When a pool robot's pump stops, this valve must fall shut over the basket's inlet and keep the dirt in; when the pump runs, the water coming up should swing it open by about 70 degrees. The inlet's opening is 99 mm wide and 29 mm long with its front corners cut off, and has a level rim about 2 mm wide; from the opening's middle, two 5 mm posts stand 30 mm to either side and 26 mm to the rear. The posts are 1 mm high, and each takes a screw with a 9 mm washer. They stand on bosses that end level with the rim, in a hollow box behind the opening, whose walls carry the rim on to 30 mm behind the opening's middle. A full basket lifted out of the pool puts 130 mm of water on top. The water is chlorinated, and 20,000 a year are required.

One piece of silicone can be valve and hinge at once. It bends easily, stands chlorine and seals on a plain rim. It is pressed in a mould, because it needs ribs.

The sheet is 1.2 mm thick, so that it bends at its root. That alone would not hold 130 mm of water, or 1.3 kPa. An 11 mm strip over the 29 mm opening, at a modulus of 3 MPa, would sag by more than 25 mm and be pushed through. Nine ribs, 6 mm high, run the short way across, and the same strip then sags by under 1 mm.

The ribs stop short of the screws and leave a plain band, where the flap bends. Their ends slope, which lets the piece leave the mould. The outline follows the rim's outer edge. Two 5.2 mm holes fit the posts.

The model, in FreeCAD:

```python
"""Flap. Its ribs span the inlet, so that the water in a full basket can't push it through; it bends at its plain root.

The opening's middle lies at (0, -85) and the rim at z = 0; the front is toward -y.
"""

import math
import FreeCAD as App
import Part
from FreeCAD import Vector

LOW_DRAFT = 0.6
SIDES = (1, -1)
UP = Vector(0, 0, 1)
SPIGOT = 5
INLET_Y = -84
INLET = [(-52, INLET_Y + 16, 8), (-52, INLET_Y - 8, 10), (-22, INLET_Y - 18, 40), (22, INLET_Y - 18, 40), (52, INLET_Y - 8, 10), (52, INLET_Y + 16, 8)]
SPOUT_REAR = INLET_Y + 30
SPOUT = [(INLET[0][0], SPOUT_REAR, 5), *INLET[1:5], (INLET[-1][0], SPOUT_REAR, 5)]  # the inlet's outside, with the box behind it
FLAP_SCREWS, FLAP_ROOT, FLAP_T = [(s * 30, INLET_Y + 25) for s in SIDES], INLET_Y + 18, 1.2
FLAP_RIB, FLAP_RIBS = 6, (-46, -36, -24, -12, 0, 12, 24, 36, 46)


def tan(degrees):
    return math.tan(math.radians(degrees))


def outline(corners, inset=0, z=0):
    """A closed line through corners (x, y, radius), counter-clockwise, moved in by inset."""
    spots, ends = [Vector(x, y, z) for x, y, r in corners], []
    for k, spot in enumerate(spots):
        a = (spot - spots[k - 1]).normalize()
        b = (spots[(k + 1) % len(spots)] - spot).normalize()
        turn = math.atan2(a.cross(b).z, a.dot(b))
        inward = UP.cross(a + b).normalize()
        corner = spot + inward * (inset / math.cos(turn / 2))
        r = corners[k][2] - inset
        run = r * math.tan(turn / 2)
        ends.append((corner - a * run, corner + inward * (r / math.cos(turn / 2) - r), corner + b * run))
    edges = []
    for k, (a, mid, b) in enumerate(ends):
        edges.append(Part.Arc(a, mid, b).toShape())
        edges.append(Part.LineSegment(b, ends[(k + 1) % len(ends)][0]).toShape())
    return Part.Wire(edges)


def rib(x, front, rear, root, tip, thick=1.6):
    """A rib along y at x, thick at its tip and drafted toward its root."""
    t = thick / 2
    w = t + (tip - root) * tan(LOW_DRAFT)
    profile = Part.makePolygon([
        Vector(x - w, front, root),
        Vector(x + w, front, root),
        Vector(x + t, front, tip),
        Vector(x - t, front, tip),
        Vector(x - w, front, root),
    ])
    return Part.Face(profile).extrude(Vector(0, rear - front, 0))


plate = Part.Face(outline(SPOUT, 0.45)).extrude(Vector(0, 0, FLAP_T))
inlet = Part.makeLoft([
    outline(INLET, 0.7, FLAP_T),
    outline(INLET, 0.7 + FLAP_RIB * tan(20), FLAP_T + FLAP_RIB),
], True, True)
ribs = [rib(x, INLET_Y - 20, FLAP_ROOT - 2, FLAP_T, FLAP_T + FLAP_RIB, 2.4).common(inlet) for x in FLAP_RIBS]
flap = plate.multiFuse(ribs)
for x, y in FLAP_SCREWS:
    flap = flap.cut(Part.makeCylinder((SPIGOT + 0.2) / 2, FLAP_T, Vector(x, y, 0)))

result = flap.removeSplitter()
Part.show(result)
```
